- Lies between a lifting robot's steel load strip and a stand's steel cross bearer, to stop metal rubbing on metal.
- Datum: middle of the load strip, which is 2,086 x 100 mm and flat.
- Locating pins of 36 mm diameter rise through it at ±590 mm.
- Countersunk M4 screws, heads 9 mm, hold the strip at ±300 and ±974 mm and must stay reachable.
- Load: up to 58 kN downward. The pins take the side loads.
- Every millimetre of thickness adds to the robot's height under the stand.
- Dry hall with oily stands.
- 80 a year.

Stands may be oily, so the mat is NBR. It is laser-cut from sheet and glued to the load strip. The cut gives all holes at once, and a worn mat is replaced by another flat piece.

It is only 1 mm thick, because its thickness comes straight off the clearance under the stand. Spread over 1,748 x 100 mm, 58 kN presses with about 0.33 MPa; a narrower bearer raises that in proportion.

The width matches the strip. The length ends at ±874 mm, so the outer screws at ±974 stay bare. The inner screws show through 11 mm holes and can be undone with the mat in place. Holes of 38 mm leave 1 mm round each pin. The corners have a 20 mm radius, as a sharp corner of thin rubber peels first.

The model, in FreeCAD:

```python
"""Deck mat."""

import FreeCAD as App
import Part
from FreeCAD import Vector

SUNK_HEAD = {3: 6.72, 4: 8.96, 6: 13.44, 8: 17.92, 10: 22.4, 16: 33.6}  # ISO 10642
SIDES = (-1, 1)
MAT = (1748, 100, 20)
MAT_T = 1
STRIP_SCREW_X = 300
PIN_X = 590
PIN_D = 36


def disc(d, z0, z1, at):
    return [Part.makeCylinder(d / 2, z1 - z0, Vector(x, y, z0)) for x, y in at]


def bore(shape, d, z0, z1, at):
    return shape.cut(disc(d, z0, z1, at))


def flat(size, thickness):
    """A rounded rectangle of sheet."""
    length, width, radius = size
    plate = Part.makeBox(length, width, thickness, Vector(-length / 2, -width / 2, 0))
    corners = [e for e in plate.Edges if abs(e.CenterOfMass.z - thickness / 2) < 1e-6]
    return plate.makeFillet(radius, corners)


mat = flat(MAT, MAT_T)
for d, x in ((PIN_D + 2, PIN_X), (SUNK_HEAD[4] + 2, STRIP_SCREW_X)):
    mat = bore(mat, d, 0, MAT_T, [(s * x, 0) for s in SIDES])

result = mat
Part.show(result)
```
